A footplate turns on a fixed steel axle and can be pushed sideways by the user's foot. Its plastic bush needs a flat face to run against, which the axle doesn't offer by itself.

- The axle's journal is 24.96 mm in diameter.
- It grows to 32 mm at a shoulder, with a 1.5 mm fillet in the corner. The fillet is needed for strength and must stay.
- The bush's flange is 35 mm across. It faces the shoulder.
- The shoulder's place can be set for a part 3 to 6 mm thick.
- Side thrust is up to 150 N, while the footplate swings through about 50°.
- The part slides on from the free end of the axle.
- Shoes bring in damp and grit.
- 120 a year.

The flange can't sit on the shoulder directly, because the fillet would hold it off and cut into the plastic. A plain ring between them solves this. Its bore has a 1.5 mm chamfer on the shoulder side, which clears the fillet and lets the ring lie flat on the steel.

I make it 35 mm outside, so it backs the whole flange. With a bore of 25.2 mm it slides along the journal, and still offers about 460 mm² to the bush. At 150 N that is only 0.3 MPa.

It is 4 mm thick, so 2.5 mm of full bore remains beyond the chamfer to centre the ring. Thick S235 tube needs only boring, chamfering and parting on the lathe. Zinc plating protects it from damp.

The part in FreeCAD (millimetres):

```python
"""Pedal collar. Takes the outer bush's thrust; its bore is chamfered to clear the axle's fillet."""

import FreeCAD as App
import Part
from FreeCAD import Vector

COLLAR_D, COLLAR_T, COLLAR_BORE, COLLAR_CHAMFER = 35, 4, 25.2, 1.5


def round_bar(diameter, start, end):
    """A cylinder along z."""
    return Part.makeCylinder(diameter / 2, end - start, Vector(0, 0, start))


def rims(shape, diameter, *heights):
    """The circular edges of one diameter at these heights."""
    circles = [e for e in shape.Edges if isinstance(e.Curve, Part.Circle)]
    return [e for e in circles if abs(2 * e.Curve.Radius - diameter) < 0.005 and any((e.Curve.Center - Vector(0, 0, z)).Length < 0.005 for z in heights)]


collar = round_bar(COLLAR_D, 0, COLLAR_T).cut(round_bar(COLLAR_BORE, 0, COLLAR_T))
collar = collar.makeChamfer(COLLAR_CHAMFER, rims(collar, COLLAR_BORE, COLLAR_T))

result = collar
Part.show(result)
```
